Please design the outer cover of a track's hub reducer. It turns with the hub at up to 530 rpm, keeps the oil in and the sand out, and stops the sun gear from wandering outward.

Take the reducer's outer face as zero. That face is 256 mm across. In its middle is a 34.6 mm bore, and the sun gear's end lies 4 mm below the face. Six 22 mm tool holes on a 130 mm circle open into the oil and must be covered. Twelve M8 screws on a 240 mm circle, the first at 15°, pass through the cover and the reducer into the hub. They are tightened to about 17 kN each and have heads 13 mm across and 8 high. The track's edge is 17 mm outside the face, and nothing should pass it. Quantity: 48 a year.

The cover is a round plate with a spigot, so it is turned in one piece, from 6061-T6, and anodised black. The temper matters under the screw heads: 17 kN on the ring between a 13 mm head and a 9 mm hole is about 246 MPa, just inside this alloy's yield of some 275.

The flange matches the reducer at 256 mm and is 8 mm thick, which covers the six tool holes. It has no seal groove, so liquid gasket must keep the oil in. A spigot of 34.5 mm drops 3.5 mm into the bore. It centres the cover with 0.1 mm of play, and ends 0.5 mm short of the sun gear: close enough to hold the gear in place, without rubbing in normal running.

The middle is raised by 8 mm with a sloping edge, level with the tops of the screw heads. That makes 16 mm outside the face, 1 mm inside the track's edge.

CAD program (build123d, mm):

```python
"""Hub cap. z runs outward, and the reducer's outer face lies at z = 268."""

import math
from build123d import *

CLEAR = {3: 3.4, 4: 4.5, 5: 5.5, 6: 6.6, 8: 9, 10: 11, 12: 13.5, 16: 16.5}  # clearance holes
HUB_CAP = [(0, 264.5), (16.5, 264.5), (17.25, 265.3), (17.25, 268), (128, 268), (128, 275), (127, 276), (70, 276), (60, 284), (0, 284)]


def circle_of(count, diameter, start=0):
    return [(diameter / 2 * math.cos(a), diameter / 2 * math.sin(a)) for a in (math.radians(start + 360 * k / count) for k in range(count))]


CAP_SCREWS = circle_of(12, 240, 15)


def spin(profile, mode=Mode.ADD):
    """A profile of (radius, z) revolved about z, in the open part."""
    revolve(Face(Wire.make_polygon([(r, 0, z) for r, z in profile])), Axis.Z, mode=mode)


def drill(d, spots, z, depth):
    """Holes along z from that height; a negative depth goes down."""
    add([Solid.make_cylinder(d / 2, abs(depth), Plane((x, y, min(z, z + depth)))) for x, y in spots], mode=Mode.SUBTRACT)


with BuildPart() as cap:
    spin(HUB_CAP)
    drill(CLEAR[8], CAP_SCREWS, 268, 8)

result = cap.part
```
